Please design the washer under the pivot nut of a hand pruner. The nut sets a 0.05 mm running gap between two steel blades, and that setting has to last.

Measure from the outer face of the steel lever. On it lies the moving handle's nylon boss, 2.5 mm thick, with a 9.1 mm hole. The boss's outer face is the floor of a round recess at least 15.4 mm wide. An M6 bolt comes up through the middle, its shank 5.9 mm, and the nut on top is 10 mm across flats, 11.5 mm across corners. The washer must carry the nut's pressure straight to the lever, past the nylon, which swells in wet weather. It should also keep the boss from lifting off the lever. Quantity: 50,000 a year.

A flat washer would press on the nylon, and the gap would follow every change in its thickness. So this one has a collar that goes through the boss. The collar is 9 mm across and 2.6 mm long, 0.1 mm more than the boss is thick, and it stands directly on the lever over about 34 mm².

The flange is 12 mm wide, which covers the nut's 11.5 mm corners and overlaps the boss by 1.4 mm all round. It holds the handle down without clamping it. It is 1.2 mm thick and leaves room in the recess. The 6.1 mm bore slips over the M6 thread.

Turning would cut away much of the bar. In these numbers it is cheaper to upset the piece from 23MnB4 wire, pierce it, harden and temper it to 30 HRC so that the seat doesn't wear, and plate it.

The part in CadQuery (millimetres):

```python
"""Pivot washer."""

import cadquery as cq

STEEL = 3.5
NUT_FLOOR = 6
FLANGE_D, FLANGE_T, COLLAR_D, COLLAR_BORE, BOSS_PLAY = 12, 1.2, 9, 6.1, 0.1
COLLAR_L = NUT_FLOOR - STEEL + BOSS_PLAY


def make_pivot_washer():
    return (
        cq.Workplane("XY")
        .circle(COLLAR_D / 2)
        .extrude(COLLAR_L)
        .faces(">Z")
        .workplane()
        .circle(FLANGE_D / 2)
        .extrude(FLANGE_T)
        .faces(">Z")
        .workplane()
        .hole(COLLAR_BORE)
    )


result = make_pivot_washer()
```
